This side plate joins an ankle trainer's leg deck, its tilt pivot and one end of its powered ankle axis. Datum: x along the leg from the tilt axis, z up from the deck's top, y out from the middle.

- Ankle: bush of 14 mm at x 20, z 116. A 55 mm dial covers it outside, on M3 screws 14 mm either side in x.
- Tilt: nut barrel of 12.8 mm at x 0, z 40, with a 36 mm rubber washer on the outside at y 64.
- Stop: M5 set screw at x -25.1, z 25.5, standing outwards.
- Saddle: its side is at y 61, with M4 threads at x 96, z 17 and 52.
- Deck: M5 screws from below at x -3 and 19, y 48.5. It is open inside y 41.

A driven arm passes at y 57. The ankle bush brings 380 N, the deck resting on its stop 20 N m. Dry rooms; 1,500 a year.

Everything but the deck screws acts in one upright plane between y 61 and y 64, so the part is a 3 mm steel plate with one bent foot. The foot stops at y 41, level with the deck's opening, and has 6.4 mm holes for self-clinching M5 nuts. A 3 mm slit parts it from the rest of the plate, which runs straight down to the deck.

The head has a radius of 27 mm, so the 55 mm dial hides it. Round the tilt axis the radius is 36 mm, which leaves about 4.3 mm of steel outside the stop screw's hole. A hollow of R15 joins the head to the low rear part that holds the saddle.

The bush's seat is reamed after bending; 380 N on 14 × 3 mm is 9 MPa. The holes for dial and stop screws are tapped straight into the sheet. Laser cutting and one bend suit S235. The edges are tumbled round because the arm crosses them, and the plate is powder coated after welding and after the M5 nuts are pressed in, with the bush's seat and all threads plugged.

The part in build123d (millimetres):

```python
"""Far ankle cheek."""

from math import asin, atan2, cos, degrees, hypot, radians, sin
from build123d import *

TILT = 33
TILT_STEP = 30
STEEPEST = 2 * TILT_STEP  # the beam tilts from flat to this
TILT_Z = 40
ANKLE_X, ANKLE_Z = 20, 116
CLEAR = {3: 3.4, 4: 4.5, 5: 5.5, 7: 7.2, 8: 8.2, 12: 12.2}
CLINCH = {4: (5.4, 7.9), 5: (6.4, 8.7)}  # shank and body of the self-clinching nuts
INDEX_R = 29
STOP_SCREW_D = 5
WELD_NUT_HOLE = 13
PLATE_T, BEAM_W = 3, 128
CHEEK_HEAD_R, CHEEK_HEEL_R, CHEEK_END, CHEEK_TOP, CHEEK_VALLEY = 27, 36, 109, 70, 62
WEB_FROM, WEB_TO, WEB_EDGE = -12, 28, 41  # the cheek's foot
WEB_SCREWS = [(x, y) for x in (-3, 19) for y in (-48.5, 48.5)]
CHEEK_SCREWS = [(96, 17), (96, 52)]
BUSH_D = 14
DIAL_SCREW_R = 14


def polar(r, angle, centre=(0, 0)):
    return centre[0] + r * cos(radians(angle)), centre[1] + r * sin(radians(angle))


def runs(turns):
    """The straights of a line that is led round circles (x, y, r; r > 0 turns left, 0 is a corner): the heading of each."""
    return [degrees(atan2(b[1] - a[1], b[0] - a[0]) - asin((b[2] - a[2]) / hypot(b[0] - a[0], b[1] - a[1]))) for a, b in zip(turns, turns[1:])]


def swept(r, before, after):
    return (after - before) % 360 if r > 0 else -((before - after) % 360)


def led(turns, aside=0.0, closed=False):
    """The edges of that line, or of one that runs beside it."""
    headings = runs(turns + turns[:1] if closed else turns)
    touch = lambda turn, heading: Vector(*polar(turn[2] - aside, heading - 90, turn))
    edges = []
    for k, heading in enumerate(headings):
        turn = turns[k]
        if turn[2] and (k or closed):
            middle = headings[k - 1] + swept(turn[2], headings[k - 1], heading) / 2
            edges.append(Edge.make_three_point_arc(touch(turn, headings[k - 1]), touch(turn, middle), touch(turn, heading)))
        edges.append(Edge.make_line(touch(turn, heading), touch(turns[(k + 1) % len(turns)], heading)))
    return edges


def outline(turns):
    """A face inside straights and arcs."""
    return Face(Wire(led(turns, closed=True)))


def band(turns, thickness):
    """The section of a strip of even thickness."""
    left, right = led(turns, thickness / 2), led(turns, -thickness / 2)
    return Face(Wire([*left, Edge.make_line(left[-1] @ 1, right[-1] @ 1), *right, Edge.make_line(right[0] @ 0, left[0] @ 0)]))


def drill(plane, places, d, depth=None):
    """Round holes square to a plane: through all, or that deep along its normal."""
    discs = [plane * Pos(*place) * Face(Wire.make_circle(d / 2)) for place in places]
    extrude(discs, depth or 500, both=not depth, mode=Mode.SUBTRACT)


INDEX_HOLES = [polar(INDEX_R, 270 - angle, (0, TILT_Z)) for angle in (TILT, STEEPEST)]  # the second takes the stop screw; this plate has no hole at the first
DIAL_SCREWS = [(-DIAL_SCREW_R, 0), (DIAL_SCREW_R, 0)]


def ankle_cheek():
    bend, half = 2 * PLATE_T, BEAM_W / 2
    side = outline([(WEB_FROM, bend, 0), (WEB_TO, bend, 0), (WEB_TO, bend + 2, 0), (WEB_TO + PLATE_T, bend + 2, 0), (WEB_TO + PLATE_T, 0, 0), (CHEEK_END, 0, 0),
                    (CHEEK_END - 16, CHEEK_TOP - 16, 16), (CHEEK_VALLEY + 11, CHEEK_TOP + 15, -15), (ANKLE_X, ANKLE_Z, CHEEK_HEAD_R), (0, TILT_Z + 0.3, CHEEK_HEEL_R)])
    web = band([(WEB_EDGE, PLATE_T / 2, 0), (half - bend, bend, 1.5 * PLATE_T), (half - PLATE_T / 2, bend + 1, 0)], PLATE_T)
    with BuildPart() as cheek:
        extrude(Plane.YZ.offset(WEB_FROM) * web, WEB_TO - WEB_FROM, dir=(1, 0, 0))
        extrude(Plane.XZ.offset(PLATE_T - half) * side, PLATE_T, dir=(0, 1, 0))
        drill(Plane.XY, WEB_SCREWS, CLINCH[5][0])
        drill(Plane.XZ, [(ANKLE_X, ANKLE_Z)], BUSH_D)
        drill(Plane.XZ, [(ANKLE_X + x, ANKLE_Z + z) for x, z in DIAL_SCREWS], 3)
        drill(Plane.XZ, [(0, TILT_Z)], WELD_NUT_HOLE)
        drill(Plane.XZ, CHEEK_SCREWS, CLEAR[4])
    return cheek.part


with BuildPart() as cheek:
    add(ankle_cheek())
    drill(Plane.XZ, INDEX_HOLES[1:], STOP_SCREW_D)

result = cheek.part
```
